- Closes the joint between a drone's removable belly pan and an upright sheet-metal bulkhead, against hose water and fertiliser dust.
- The bulkhead's apron is the datum. It is 96 high, 352 wide at the top and 316 at the bottom, with lower corners of 19 radius.
- The pan's open edge is 2 thick and follows the apron's sides and bottom, about 6 inside its border. Fitted, it stands 2 off the bulkhead.
- The top is closed by another joint.
- The pan comes off for repairs and must seal again.
- 400 a year.

The pan is a formed part, so its edge won't be true to a few tenths. Soft foam takes that up, closed-cell so that it doesn't soak up water; a rubber profile would need more force than a thin pan can give.

The seal is 3 thick and is pressed to 2, a third of its height. The band is about 13 wide. The pan's edge lands 6 to 8 in from the border, near the middle, so it may wander several millimetres either way and still meet foam.

It is one U-shaped piece, open at the top. Three strips would leave joints at the lower corners, where water collects. Die cutting from sheet gives the outline in one stroke with a cheap steel-rule tool. The flat back is glued to the bulkhead, so the seal stays put when the pan comes off.

The model, in CadQuery:

```python
"""Pan seal. Drawn flat: x across from the middle, y up, z through the foam. The apron's lower edge is at y = 556, its top at 652."""

import cadquery as cq

ARM_Z = 684
RAIL_H = 60
FRAME_LOW = ARM_Z - RAIL_H / 2
PLATE_T = 2
FLOOR_Z = FRAME_LOW - PLATE_T
BULKHEAD_LOW = 556
PAN_SEAL_T = 3
PAN_SEAL_W = 13

APRON = [(158, BULKHEAD_LOW, 19), (176, FLOOR_Z, 2)]

(x0, z0, r0), (x1, z1, r1) = APRON
seal = (
    cq.Workplane("XY")
    .polyline([(x0, z0), (x1, z1), (-x1, z1), (-x0, z0)])
    .close()
    .extrude(PAN_SEAL_T)
    .edges("|Z and <Y")
    .fillet(r0)
    .edges("|Z and >Y")
    .fillet(r1)
)

xi = x0 - PAN_SEAL_W + 2
inner = (
    cq.Workplane("XY")
    .polyline([
        (xi, z0 + PAN_SEAL_W),
        (x1 - PAN_SEAL_W, z1),
        (-(x1 - PAN_SEAL_W), z1),
        (-xi, z0 + PAN_SEAL_W),
    ])
    .close()
    .extrude(PAN_SEAL_T)
    .edges("|Z and <Y")
    .fillet(r0 - PAN_SEAL_W)
)

result = seal.cut(inner)
```
